The moving stage of a long drawer carries a toothed belt round two idler pulleys. The rear pulley needs a bracket that hangs from a steel crossbar.

Datum: the pulley's axis and the belt's middle plane.

- The crossbar's flat underside is 70 mm above the axis. It reaches from 50 mm ahead of the axis to 10 mm behind it, and the bracket is welded to it.
- The pulley's inner ring ends 17 mm beside the belt's middle plane and must bear on the bracket there.
- An M8 screw, put in from the pulley's side, serves as the axle.
- Another plate stands 42 mm beside the belt's middle plane.
- Before a safety coupling lets go, the belt pulls the axle forward, toward the other pulley, with 1,100 N. Its pretension comes on top.
- Dry, indoors; 100 a year.

The load is a 1,100 N pull on an axle that hangs 70 mm below a weld. A single upright plate with its broad side along the pull suits that. I laser-cut it from 8 mm S235, so it can be welded to the crossbar and zinc plated with it.

The plate is 40 mm wide at the weld, where the moment is greatest: 1,100 × 70 / 2,130 = 36 MPa. The pull also acts 21 mm beside the plate's middle, which twists it with 23 N m. Just above the axle, where the plate is 31 mm wide, that is about 41 MPa of shear. That leaves room for the belt's pretension.

It narrows to 28 mm at its low end, 14 mm below the axis. At the top its rear edge is flush with the crossbar's.

The axle's M8 thread is tapped straight into the plate. Its 8 mm hold more than six turns, so no nut is needed in the narrow space behind.

The part in FreeCAD (millimetres):

```python
"""Idler cheek. Welded under the rear crossbar; the rear idler is screwed to it.

x runs rearward and y up; the pulley's axis is at x = 215, y = 240.
z = 0 is the face that the pulley's inner ring bears on, 17 mm beside the belt's middle plane; z runs away from the belt.
"""

import FreeCAD as App
import Part
from FreeCAD import Vector

RAIL_Z = 270
RAIL_H = 80
REAR_BAR_Y = (165, 225)
CROSSBAR_T = 8
DRIVE_Z = 240
CHEEK_W, CHEEK_LOW = (40, 28), 226  # at the crossbar, at the low end
REAR_PULLEY_Y = 215

(top, low), under = CHEEK_W, RAIL_Z + RAIL_H / 2
points = [
    Vector(REAR_PULLEY_Y - low / 2, CHEEK_LOW, 0),
    Vector(REAR_PULLEY_Y + low / 2, CHEEK_LOW, 0),
    Vector(REAR_BAR_Y[1], under, 0),
    Vector(REAR_BAR_Y[1] - top, under, 0),
]
part = Part.Face(Part.makePolygon(points + points[:1])).extrude(Vector(0, 0, CROSSBAR_T))
corners = [e for e in part.Edges if e.BoundBox.ZLength > CROSSBAR_T / 2]
part = part.makeFillet(1, corners)
part = part.cut(Part.makeCylinder(8 / 2, CROSSBAR_T, Vector(REAR_PULLEY_Y, DRIVE_Z, 0)))

result = part
Part.show(result)
```
